Each rotor has 24 of these, 4.8 million a year. It takes current from a carbon brush and passes it to two winding leads of 0.28 mm enamelled wire, which are looped on by machine and fixed by heat and pressure.

Zero is the end of the bar nearest the winding, its wire fixing included; radii are from the rotor's axis, in mm.
- Brush track: radius 11, from 5 to 18. It is skimmed after assembly, and needs 0.2 of stock.
- Bars stand 15 degrees apart, with at least 0.3 between them and up to 27 V across the gap.
- A phenolic body is moulded round them, on a bore of radius 5.75. Leave it a wall of 1.2.
- Two insulating hoops, radii 9 to 10 and 1.5 wide, sit at 1.6 to 3.1 and 16 to 17.5. They must carry the bar's pull, about 120 N at 36,000 rpm.
- Nothing may stand beyond radius 13.

Copper carries the current and takes the staked joint. The bar has one section from end to end, so it is cut from hard-drawn profile and then milled.

The head spans 12.5 of the 15 degrees, which leaves a gap of 0.48 mm at the track. Below it the section narrows to 0.7 and widens to a foot of 1.2: a dovetail that the phenolic grips. The foot ends at radius 6.95 and leaves the 1.2 wall.

A groove in each end, 2 deep and 1.05 wide from radius 9, takes a hoop. The foot reaches under it like a horn and hands over the pull.

At the winding end a tang, 0.8 thick and about 1.5 wide, folds back over the wire through 185 degrees until its tip rests on the bar. The bight closes to 0.25 mm, which squeezes the wire. The hook reaches radius 12.25. The land under it is 0.2 above the track, which shows the stock skimmed away.

The part in FreeCAD (millimetres):

```python
"""Commutator bar."""

from math import cos, radians, sin
import FreeCAD as App
import Part
from FreeCAD import Vector

EDGE = 0.5
PLAY = 0.1
COMM_D = 22
SKIM = 0.2
BAR_ARC = 12.5
BAR_R = COMM_D / 2 + SKIM
BAR_START, TRACK_START, BAR_END = 1.1, 5, 18
HOOK_ARC, HOOK_T, HOOK_STRIP, HOOK_TURN = 7.5, 0.8, 5.5, 185
HEAD_R, WAIST_R, WAIST_W, FOOT_TOP, FOOT_R, FOOT_W = 10.1, 9.6, 0.7, 9.1, 6.95, 1.2  # the bar's dovetail
HORN_R, RING_T, RING_W = 9, 1, 1.5  # a groove in each end of the bars takes a ring, which goes round the horns of their feet
GROOVE_W, GROOVE_L = RING_T + PLAY / 2, RING_W + EDGE
BIGHT = 0.25  # a staked hook squeezes its wire to this
BIGHT_R = BIGHT / 2 + HOOK_T


def polar(r, angle):
    return (r * cos(radians(angle)), r * sin(radians(angle)))


def bar_section():
    side = [polar(BAR_R, BAR_ARC / 2), polar(HEAD_R, BAR_ARC / 2), (WAIST_R, WAIST_W / 2), (FOOT_TOP, FOOT_W / 2), (FOOT_R, FOOT_W / 2)]
    other_side = [(x, -y) for x, y in reversed(side)]
    points = [Vector(x, y, BAR_START) for x, y in side + other_side]
    crown = Part.Arc(points[-1], Vector(BAR_R, 0, BAR_START), points[0])
    return Part.Face(Part.Wire(Part.makePolygon(points).Edges + [crown.toShape()]))


def make_hook():
    """Its outline is drawn from the centre of the bend."""
    bend_x, bend_r = BAR_R + BIGHT / 2, BIGHT_R - HOOK_T / 2
    tail = HOOK_STRIP - radians(HOOK_TURN) * bend_r

    def point(x, z):
        return Vector(bend_x + x, 0, BIGHT_R + z)

    def bend(r):
        return [point(-r, 0), point(*polar(r, 180 + HOOK_TURN / 2)), point(*polar(r, 180 + HOOK_TURN))]

    outer, inner = bend(BIGHT_R), bend(BIGHT / 2)
    tail_x, tail_z = polar(tail, HOOK_TURN - 90)
    along_tail = Vector(tail_x, 0, tail_z)
    tang = Part.makePolygon([outer[2], outer[2] + along_tail, inner[2] + along_tail, inner[2]])
    root = Part.makePolygon([
        inner[0],
        point(-BIGHT / 2, BAR_START - BIGHT_R),
        point(-BIGHT_R, BAR_START - BIGHT_R),
        outer[0],
    ])
    outline = Part.Wire(
        [Part.Arc(*outer).toShape()] + tang.Edges + [Part.Arc(*reversed(inner)).toShape()] + root.Edges
    )
    hook = Part.Face(outline).revolve(Vector(0, 0, 0), Vector(0, 0, 1), HOOK_ARC)
    return hook.rotated(Vector(0, 0, 0), Vector(0, 0, 1), -HOOK_ARC / 2)


def make_ring(r, z, width, length):
    """Its seam is on the far side from the bar."""
    outside = Part.makeCylinder(r + width, length, Vector(0, 0, z))
    inside = Part.makeCylinder(r, length, Vector(0, 0, z))
    return outside.cut(inside).rotated(Vector(0, 0, 0), Vector(0, 0, 1), 180)


def make_commutator_bar():
    """Its foot reaches under both rings. The tang is folded over the wire, until its tip lies on the bar."""
    grooves = [make_ring(HORN_R, z, GROOVE_W, GROOVE_L) for z in (BAR_START, BAR_END - GROOVE_L)]
    track = make_ring(COMM_D / 2, TRACK_START, 2 * SKIM, BAR_END)
    bar = bar_section().extrude(Vector(0, 0, BAR_END - BAR_START))
    for cutter in grooves + [track]:
        bar = bar.cut(cutter)
    return bar.fuse(make_hook()).removeSplitter()


result = make_commutator_bar()
Part.show(result)
```
